Two side struts carry the drive pod of a toy airboat over its hull. This is the port one; 200,000 are needed a year.

Datum: the axis of the foot socket, at the top face of the strut's seat in the hull. Distances run aft and up.
- Foot: the seat is a slot 2.3 mm wide, from 5.15 mm ahead to 3.85 mm behind, and 3.3 mm deep. Round the socket's axis it widens to a bay 3.75 mm in diameter, over its whole depth. The vertical socket opens in its floor, 3.15 mm bore with three ribs that leave 3.0 mm, over 4 mm deep. Past 3.2 mm it narrows to under 3 mm.
- Head: a socket of the same bore, which narrows at the same depth, 4.1 mm deep in all, in the pod's wing. Its mouth is 3.7 mm aft and 27.4 mm up, and its axis leans 10° toward the bow.
- Load: 30 N down; about 10 N of pull when the pod is knocked.
- It must not twist in its seat.
- A child presses it in and pulls it out by hand.
- The outboard side is in view.

Both sockets grip by ribs, so each end gets a plain 3.1 mm peg, 3.8 mm long with a rounded tip. The head peg leans 10° with its socket. A round peg alone would let the strut turn, so a flat tongue, 2 mm thick and 8.7 mm long, fills the slot above the foot peg. The peg's round runs on up through the tongue, in the slot's bay.

Between them the leg tapers from 11.7 mm wide at the foot to 6 mm at the head. It is 4 mm thick, which would sink and cool slowly if solid. I hollow it from the inboard side to walls of about 1.1 mm, but 2 mm behind the notch and 2.2 mm below it, and leave the outboard face smooth. At the head about 13 mm² remain, and 30 N stresses them to 2.3 MPa.

ABS suits pegs that are pressed in again and again. The mould parts through the pegs' axes, so both pegs and the hollow come free with a straight opening. With square sides the hollow, 2.8 mm deep, would drag on its core, so it has 1° of draft, and so have the notch and the edges of leg and tongue. The leg's thin walls are then 1.07 mm at the hollow's mouth and 1.13 mm at its floor. A notch in the fore edge stays empty in this boat.

The model, in build123d:

```python
"""Port strut, drawn flat: x aft, y up, z outboard. The origin is on the foot peg's axis at its shoulder, 3.1 mm below the brief's datum."""

from build123d import *

WALL = 1.1
DRAFT = 1  # degrees; the mould parts at z = 0 and opens along z
PEG_D, PEG_L, PEG_TIP = 3.1, 3.8, 1.2  # every strut peg and post of the kit; its tip is round
CLIP_D = 6.4
CLIP_SLIT_L = 4.6
STRUT_BAR_X = 92
BAR_Z = 10
POD_X, POD_Z, POD_PITCH = 95.2, 48.1, 10
BELLY_SOCKET = (-3.4, -7.8)
STRUT_T, STRUT_HEAD = 4, 6
TONGUE_T = 2
TONGUE_H = 3.1
TONGUE_X = (-5, 3.7)
SIDE_STRUT_HEAD = (3.7, 30.5)  # from the foot peg's shoulder
SIDE_STRUT_EDGES = (-5.1, 6.6)
NOTCH_Z, NOTCH_W, NOTCH_L, NOTCH_WALL = 6.6, 2.6, 6, 2
NOTCH_TOP = NOTCH_Z + NOTCH_W / 2
CENTRE_STRUT_EDGES, CENTRE_STRUT_FOOT = (-CLIP_D / 2, 7.3), CLIP_SLIT_L + 1
UP = (Align.CENTER, Align.CENTER, Align.MIN)
POD = Pos(POD_X, 0, POD_Z) * Rot(0, -POD_PITCH, 0)
BELLY = (POD * Pos(BELLY_SOCKET[0], 0, BELLY_SOCKET[1])).position
CENTRE_STRUT_HEAD = (BELLY.X - STRUT_BAR_X, BELLY.Z - BAR_Z)
LEGS = {  # lower corners of the outline, and the head
    "side": ([(SIDE_STRUT_EDGES[0] + 0.3, NOTCH_TOP), *[(x, TONGUE_H) for x in SIDE_STRUT_EDGES]], SIDE_STRUT_HEAD),
    "centre": ([(x, CENTRE_STRUT_FOOT) for x in CENTRE_STRUT_EDGES], CENTRE_STRUT_HEAD),
}


def kit_peg(root=0):
    """The kit's round-tipped peg along +z, sunk by root into what carries it."""
    with BuildPart() as part:
        with Locations((0, 0, -root)):
            Cylinder(PEG_D / 2, PEG_L + root, align=UP)
        fillet(part.edges().sort_by(Axis.Z)[-1], PEG_TIP)
    return part.part


def leg_head(kind):
    """The shoulder under a leg's top peg, which leans as the pod does."""
    return Pos(*LEGS[kind][1]) * Rot(0, 0, POD_PITCH)


def leg_outline(kind):
    shoulder = [(leg_head(kind) * Pos(x, 0)).position for x in (STRUT_HEAD / 2, -STRUT_HEAD / 2)]
    with BuildSketch() as outline:
        Polygon(*LEGS[kind][0], *shoulder, align=None)
        fillet(outline.vertices().sort_by(Axis.Y)[-2:], 1.4)
    return outline.sketch


def leg_hollow(kind):
    with BuildPart() as hollow:
        with BuildSketch(Plane.XY.offset(-STRUT_T / 2)):
            offset(leg_outline(kind), amount=-WALL)
            if kind == "side":
                with Locations((SIDE_STRUT_EDGES[0], NOTCH_TOP + WALL)):
                    RectangleRounded(2 * (NOTCH_L + NOTCH_WALL), NOTCH_TOP + WALL, 2, align=(Align.CENTER, Align.MAX), mode=Mode.SUBTRACT)
        extrude(amount=STRUT_T - WALL - 0.1, taper=DRAFT)
    return hollow.part


def strut_leg(kind):
    """A tapered leg, smooth toward +z and hollow toward -z."""
    with BuildPart() as leg:
        extrude(leg_outline(kind), amount=STRUT_T / 2, both=True, taper=DRAFT)
        fillet(leg.edges().group_by(Axis.Z)[-1].sort_by(Axis.Y)[1:], 1.2)
        add(leg_hollow(kind), mode=Mode.SUBTRACT)
        with Locations(leg_head(kind) * Rot(-90, 0, 0)):
            add(kit_peg(0.9))
    return leg.part


with BuildPart() as strut:
    add(strut_leg("side"))
    # a notch that the boat leaves empty
    with BuildSketch(), Locations((SIDE_STRUT_EDGES[0], NOTCH_Z)):
        SlotOverall(2 * NOTCH_L, NOTCH_W)
    extrude(amount=STRUT_T, both=True, taper=-DRAFT, mode=Mode.SUBTRACT)
    with BuildSketch() as tongue, Locations((TONGUE_X[0], 0)):
        Rectangle(TONGUE_X[1] - TONGUE_X[0], TONGUE_H + 0.5, align=Align.MIN)
        fillet(tongue.vertices().group_by(Axis.Y)[0], 0.8)
    extrude(amount=TONGUE_T / 2, both=True, taper=DRAFT)
    with Locations(Rot(90, 0, 0)):
        add(kit_peg(TONGUE_H + 0.5))

result = strut.part
```
